- A fixed peg on which an oven door's hinge hooks. Four per oven, 48,000 a year.
- Datum: the outer face of a 2.5 mm steel wall with a 7.1 mm hole.
- The hinge plate is 2.5 mm thick and lies 2.5 to 5 mm off the wall. Its notch is 9.2 mm wide and drops over the front peg of each hinge from above. Its heel presses up under the rear peg, with rather less force than the front one carries.
- The plate must not slip off sideways.
- Worst load, with a 20 kg dish on the open door: 1,200 N across the peg, at the middle of the plate.
- The wall is enamelled at 830 °C with the peg already in it. The plate's seat must keep its size.

A short, round, stepped peg in this number is a job for cold heading, with hardly any waste. Mild steel S235 heads easily, welds well and does not rely on a hardness that the enamel furnace would take away.

A 7 mm spigot, as long as the wall is thick, locates it in the hole, and its shoulder is projection welded to the wall. A flat shoulder would give that weld no projection to start from, and would spread the current over 24 mm² of wall. The shoulder therefore has a raised V-shaped ring, 8 mm across at its crest, 1 mm wide and 0.5 mm high; the heading die forms it and the weld melts it down. The neck is 9 mm across, 0.2 mm under the notch, and 5.2 mm long, which leaves the plate 0.2 mm of play. A 13 mm head laps the notch by 1.9 mm on each side. The neck is masked from the enamel, so the seat keeps its size.

The load acts 3.75 mm off the wall. That bends the neck with 63 MPa; even the spigot alone would see only 134 MPa.

The model, in CadQuery:

```python
"""Hinge stud."""

import cadquery as cq

T_FOOT = 2.5
STUD_D = 9
STUD_NECK = 5.2
STUD_HEAD_D = 13
STUD_HEAD = 2
STUD_SPIGOT = 7
STUD_RING = 0.5  # height of the shoulder's V-shaped ring, which the weld melts down
STUD_PROFILE = [(0, -T_FOOT), (STUD_SPIGOT / 2, -T_FOOT), (STUD_SPIGOT / 2, 0), ((STUD_SPIGOT + STUD_D) / 4, -STUD_RING), (STUD_D / 2, 0), (STUD_D / 2, STUD_NECK),
                (STUD_HEAD_D / 2, STUD_NECK), (STUD_HEAD_D / 2, STUD_NECK + STUD_HEAD), (0, STUD_NECK + STUD_HEAD)]

body = cq.Workplane("XZ").polyline(STUD_PROFILE).close().revolve(360, (0, 0, 0), (0, 1, 0))

result = body
```
